After each wire a small solenoid swings a spark electrode under the tool. This link carries the push from the solenoid's plunger to the yoke that turns the electrode's lever.

- Plunger and yoke face each other in line, 28 mm apart. Each has an M3 thread, 7 mm deep.
- The round plunger can turn in its solenoid; the yoke cannot turn.
- The distance must be adjustable at assembly, since it sets where the electrode stops, and must then hold against shocks.
- Push up to 3 N, stroke 7 mm, twice a second over two shifts.
- From 14 to 26 mm in front of the plunger's face, with the electrode fired, a Hall sensor's face stands 5 mm beside the link's axis. It looks for a magnet on the yoke, and the link must not disturb it.
- Clean room: no rust, no flaking.
- 60 a year.

The load is tiny: 3 N on the M3 thread's 4.5 mm² core is 0.7 MPa. The threads in the neighbours therefore decide the size, and I use plain 3 mm bright rod, cut to length and threaded at both ends.

The length is 28 + 2 x 6 = 40. Each end enters 6 of the 7 mm of thread, which leaves 1 mm for shortening. Turning the plunger on the rod changes the distance by 0.5 mm a turn, in steps as fine as one likes. A thin nut at each end then locks it. The threads on the rod are 10 long: 7 mm go inside when an end is screwed fully in, the nut takes 1.8, and the rest is for the die's run-out.

The rod passes 5 - 1.5 = 3.5 mm from the Hall sensor. Stainless 304 is hardly magnetic, so it leads little of the solenoid's field there, and it needs no coat that could flake.

The part in CadQuery (millimetres):

```python
"""Wand rod. Screwed into the plunger and the yoke, and locked at both by a nut."""

import cadquery as cq

TOOL_X = 677
WAND_ROD_X = 636
WAND_ROD_D = 3
ROD_THREAD = 6
WAND_YOKE_X0 = TOOL_X - 13
WAND_ROD_LENGTH = WAND_YOKE_X0 - WAND_ROD_X + 2 * ROD_THREAD

result = cq.Workplane("XY").circle(WAND_ROD_D / 2).extrude(WAND_ROD_LENGTH)
```
